- Joins the four coils of one motor phase and leads their current to a plug-in contact.
- Datum: the motor's axis, and the floor of the insulating channel in which the part lies. Angles run anticlockwise, seen from behind.
- Channel: from radius 51.45 to 55.95.
- Coil ends: 1.26 mm wire at radius 55.2, lying along the part for 5 mm from 60°, 150°, 240° and 330°, and brazed to it.
- Contact: takes a 3 mm pin, parallel to the axis, at radius 54.2 and 75°. Its mouth is 8.5 mm above the floor and its bore 8 mm deep. A funnel before it opens to 6.4 mm.
- Current: 27 A continuous, 90 A in short peaks.
- Near a winding at up to 150 °C.
- 10,000 a year.

The contact asks for a 3 mm round pin, so I bend pin and ring from one length of 3 mm copper wire and save a joint. Its 7.1 mm² carries 27 A at 3.8 A/mm².

The hoop's centreline has a radius of 53.1 mm, which puts its outside against the coil ends at 55.2. It cannot close, because the pin must rise at 75°. The last lap ends near 65° and the hoop starts near 87°, so it has to sweep at least 338.5°; I use 340°.

From the hoop's start the wire runs straight for 6 mm, then turns up on a 5 mm centreline radius. The pin ends 15.5 mm above the channel's floor. That is 7 mm inside the contact, with 1 mm to spare at the bottom. Both ends have a 0.5 mm chamfer, which helps the pin through the funnel. Silver plating keeps the contact's resistance low when hot.

The model, in CadQuery:

```python
"""Bus ring U. z = 0 is the hoop's centreline, 1.5 above the channel's floor. The hoop starts at +x, which lies at 86.7 degrees in the motor."""

import cadquery as cq

LEAD_IN = 0.5
STACK = 80
STACK_X = 44
STACK_END_X = STACK_X + STACK
CHEEK_H = 15.5
WIRE = 1.26
LANE_0 = 72.3
BUS_D = 3
BUS_PITCH = 5.7
BUS_BEND = 5
BUS_LEG = 6
BUS_SWEEP = 340
BUS_GRIP = 0.03
BUS_PIN_X = 157
TAILS_AT = [LANE_0 - k * BUS_PITCH for k in (3, 2, 1, 0)]  # U, V, W and the star
BUSES_AT = [tail - (WIRE + BUS_D) / 2 + BUS_GRIP for tail in TAILS_AT]
CARRIER_T = 2
CARRIER_X = STACK_END_X + CHEEK_H
BUS_X = CARRIER_X + CARRIER_T + BUS_D / 2


def bent_wire(size, radius, arc, leg, bend, high):
    """An arc about z from +x. Before it the wire runs straight for leg, and is bent there to end at z = high."""
    path = (
        cq.Workplane("YZ", origin=(radius, 0, 0))
        .moveTo(-leg, high)
        .lineTo(-leg, bend)
        .tangentArcPoint((bend, -bend))
        .lineTo(0, 0)
        .wire()
    )
    lead = cq.Workplane("XY", origin=(radius, -leg, high)).circle(size / 2).sweep(path)
    hoop = (
        cq.Workplane("XZ")
        .moveTo(radius, 0)
        .circle(size / 2)
        .revolve(arc, (0, 0, 0), (0, 1, 0))
    )
    return hoop.union(lead)


phase = 0

bus = bent_wire(BUS_D, BUSES_AT[phase], BUS_SWEEP, BUS_LEG + BUS_BEND, BUS_BEND, BUS_PIN_X - BUS_X)
bus = bus.faces("%PLANE").edges().chamfer(LEAD_IN)

result = bus
```
